Ahead of a driver's feet, a flat steel frame is welded between the two posts of a handrail. This part closes the frame's opening.

All sizes are from the frame's middle:

- The posts are 30 mm tubes with their inner sides 210 mm to left and right.
- The frame reaches 97.5 mm up and down. Its opening reaches 178 mm to each side and 59.5 mm up and down.
- M6 threads in the frame: 194 mm to each side, 31.5 mm below and 22.5 mm above the middle.
- The panel goes on the front of the frame and must come off with a screwdriver.
- It sees boots, rain and washing, and no working load.

60 a year are needed.

With no working load, the panel is a plain cover: 2 mm DC01, laser-cut flat and powder-coated. The frame behind it gives the stiffness, so nothing needs folding.

It measures 414 × 139 mm. At the sides that leaves 3 mm to each post, enough to lift the panel off without scraping the paint. It laps the frame by 29 mm there, which gives the screws their seat. Above and below, where there are no screws, a lap of 10 mm covers the opening.

Four 6.6 mm holes give the M6 screws some play for the welded frame's errors. The 4 mm corner radii take away the sharp points near the driver's feet.

CAD program (OpenSCAD, mm):

```openscad
// Rail panel. The frame's middle lies at x = 580, z = 1145.5, with z up. The panel's back is at y = 0, and its front faces -y.

$fn = 96;

SKIN_T = 2;
RAIL_D = 30;
FRONT_RAIL_X = [355, 805];
PANEL_FRAME = [1048, 1243];
RAIL_PANEL_SCREWS = [for (x = [386, 774], z = [1114, 1168]) [x, z]];
eps = 0.01;

module rect(u0, v0, u1, v1, radius) {
    translate([u0 + radius, v0 + radius])
        offset(r = radius)
            square([u1 - u0 - 2 * radius, v1 - v0 - 2 * radius]);
}

module holes(d, centres) {
    for (c = centres)
        translate([c[0], c[1], -eps])
            cylinder(d = d, h = SKIN_T + 2 * eps);
}

rotate([90, 0, 0])
    difference() {
        linear_extrude(SKIN_T)
            rect(FRONT_RAIL_X[0] + RAIL_D / 2 + 3, PANEL_FRAME[0] + 28,
                 FRONT_RAIL_X[1] - RAIL_D / 2 - 3, PANEL_FRAME[1] - 28, 4);
        holes(6.6, RAIL_PANEL_SCREWS);
    }
```
